At the inner end of a UAV's detachable left wing, this rib closes the root, joins the skins to the spar sleeve as the only fixed point along it, and holds everything that engages the body when the wing slides on. Its datum is the sleeve's axis at the root plane: the sleeve is 18 mm across and starts 0.5 outboard of that plane; a 5 by 24 mm steel pin, half of it in the body, lies 100 mm aft and 1.7 below; an electrical plug of 20 by 8 mm, 10 long, lies 55 aft and 0.5 above; and the body has a slot 14.6 mm wide and 17 deep, 40 ahead, from 7 below to 1.4 above, with an M4 thumb screw coming up 10 mm inboard. The 0.5 mm skins' section, 12% thick with 3% camber, has a 232 mm chord from 94 ahead and 5 below, twist reaches 2 N m, and 60 are needed yearly.

One piece has to set four interfaces to each other within a curved section, which suits sintered PA12. A 2.5 mm plate fills the section between the skins and is bonded to them.

The sleeve and the pin need length, not a thicker plate, so each has a boss 14 mm deep. Round the sleeve that gives about 760 mm² of glue. The pin sits 12 mm deep. Twist loads it with 2 N m / 0.1 m = 20 N, or 0.3 MPa on average on the nylon. The plug has a close pocket of 20.3 by 8.3 mm.

A tongue of 14 by 8 mm reaches 16 mm into the body's slot. Its 8 mm height holds a 6 mm brass M4 insert, because a thread in nylon would wear with every rigging. The tongue's end has 2 mm chamfers, so the user finds the slot by feel.

The model, in build123d:

```python
"""Left root rib. X runs outboard, Y aft and Z up; the sleeve's axis meets the root plane at (60, 575, 41)."""

import math
from functools import cache
from build123d import *

GLUE = 0.1  # bond line
SLIP = 0.3  # on the diameter of a sintered hole that takes a rod or tube
GUIDE = 2
FAR = 200  # well beyond the part, for blocks that are trimmed to the section
SIDES = (1, -1)  # upper, lower side of the wing section
ROOT_X, KINK_X, TIP_X = 60, 340, 965
WING_LE, TIP_LE, WING_TE, WING_Z = 481, 542, 713, 36
THICKNESS, CAMBER, EDGE = 0.12, 0.03, 0.6  # NACA 3412 and half its trailing edge
SKIN = 0.5
SKIN_INSIDE = SKIN + GLUE
SPAR_Y, SPAR_Z = 575, 41
SLEEVE_D = 18
PIN_Y = SPAR_Y + 100
PIN_Z = 39.3
PIN_D = 5
PIN_LENGTH = 24
TONGUE_X = 50
TONGUE_Y = 535
TONGUE_Z = (34, 42)
PLUG_Y, PLUG_Z, PLUG = 630, 41.5, (10, 20, 8)


def both(half, middle=0):
    return middle - half, middle + half


def grown(span, by):
    return span[0] - by, span[1] + by


def slab(xs=both(5 * FAR), ys=both(10 * FAR), zs=both(FAR), r=0):
    """A block between limits, its upright corners rounded by r."""
    low, high = zip(*map(sorted, (xs, ys, zs)))
    block = Solid.make_box(*(b - a for a, b in zip(low, high)), Plane(low))
    return block.fillet(r, block.edges().filter_by(Axis.Z)) if r else block


def rod(d, x, y, z):
    """A cylinder along the one coordinate that is given as (from, to)."""
    a, b = (Vector(*(v[k] if isinstance(v, tuple) else v for v in (x, y, z))) for k in (0, 1))
    return Solid.make_cylinder(d / 2, (b - a).length, Plane(a, z_dir=b - a))


def cut(*solids):
    for solid in solids:
        add(solid, mode=Mode.SUBTRACT)


def foil_side(foil, side, inset=0, front=0, back=1):
    """Points (y, height over the chord) on one side of a NACA four-digit section, between two shares of its chord."""
    lead, trail, thickness, camber, edge = foil
    chord = trail - lead

    def point(u):
        f = u * u
        half = 5 * thickness * chord * (0.2969 * abs(u) - 0.126 * f - 0.3516 * f**2 + 0.2843 * f**3 - 0.1036 * f**4) + edge * f
        mean = camber * chord * (1 - ((f - 0.4) / (0.4 if f < 0.4 else 0.6)) ** 2)
        return Vector(lead + f * chord, mean + math.copysign(half, u))

    points = []
    for k in range(17):
        u = side * (front**0.5 + (back**0.5 - front**0.5) * k / 16)
        along = (point(u + 1e-4) - point(u - 1e-4)).normalized()
        points.append((point(u).X + along.Y * inset, point(u).Y - along.X * inset))
    return points


def outline(plane, first, second):
    """A closed wire of two splines, with straight ends where they don't meet."""
    a, b = ([plane.from_local_coords(p) for p in side] for side in (first, second))
    steps = list(range(len(a)))
    edges = [Edge.make_spline(a, parameters=steps), Edge.make_line(a[-1], b[-1]), Edge.make_spline(b[::-1], parameters=steps)]
    return Wire(edges + ([Edge.make_line(b[0], a[0])] if (a[0] - b[0]).length > 1e-4 else []))


def section(plane, foil, inset=0, front=0, back=1):
    return outline(plane, *(foil_side(foil, side, inset, front, back) for side in SIDES))


def station(x, z=WING_Z):
    return Plane((x, 0, z), x_dir=(0, 1, 0), z_dir=(1, 0, 0))


def wing_foil(x):
    return WING_LE + (TIP_LE - WING_LE) * max(abs(x) - KINK_X, 0) / (TIP_X - KINK_X), WING_TE, THICKNESS, CAMBER, EDGE


def wing_body(xs, inset=0, front=0, back=1):
    return Solid.make_loft([section(station(x), wing_foil(x), inset, front, back) for x in xs], True)


def wing_room(xs):
    return wing_body(xs, SKIN_INSIDE, 0.004, 0.93)


@cache
def make_left_root_rib():
    deep = (ROOT_X, ROOT_X + 14)
    with BuildPart() as root:
        add([slab((ROOT_X, ROOT_X + 2.5)), rod(SLEEVE_D + 3, deep, SPAR_Y, SPAR_Z), slab(deep, both(5, PIN_Y))])
        add(slab((ROOT_X, ROOT_X + 8), both(PLUG[1] / 2 + 1.5, PLUG_Y), both(PLUG[2] / 2 + 1.5, PLUG_Z)))
        add(wing_room(grown(deep, 1)), mode=Mode.INTERSECT)
        tongue = slab((TONGUE_X - 6, ROOT_X + 2), both(7, TONGUE_Y), TONGUE_Z)  # takes the wing screw
        add(tongue.chamfer(GUIDE, None, tongue.faces().sort_by(Axis.X)[0].edges()))
        cut(rod(5, TONGUE_X, TONGUE_Y, TONGUE_Z), rod(SLEEVE_D + SLIP, deep, SPAR_Y, SPAR_Z))
        cut(rod(PIN_D + SLIP, both(PIN_LENGTH / 2, ROOT_X), PIN_Y, PIN_Z), slab(deep, both((PLUG[1] + SLIP) / 2, PLUG_Y), both((PLUG[2] + SLIP) / 2, PLUG_Z)))
    return root.part


result = make_left_root_rib()
```
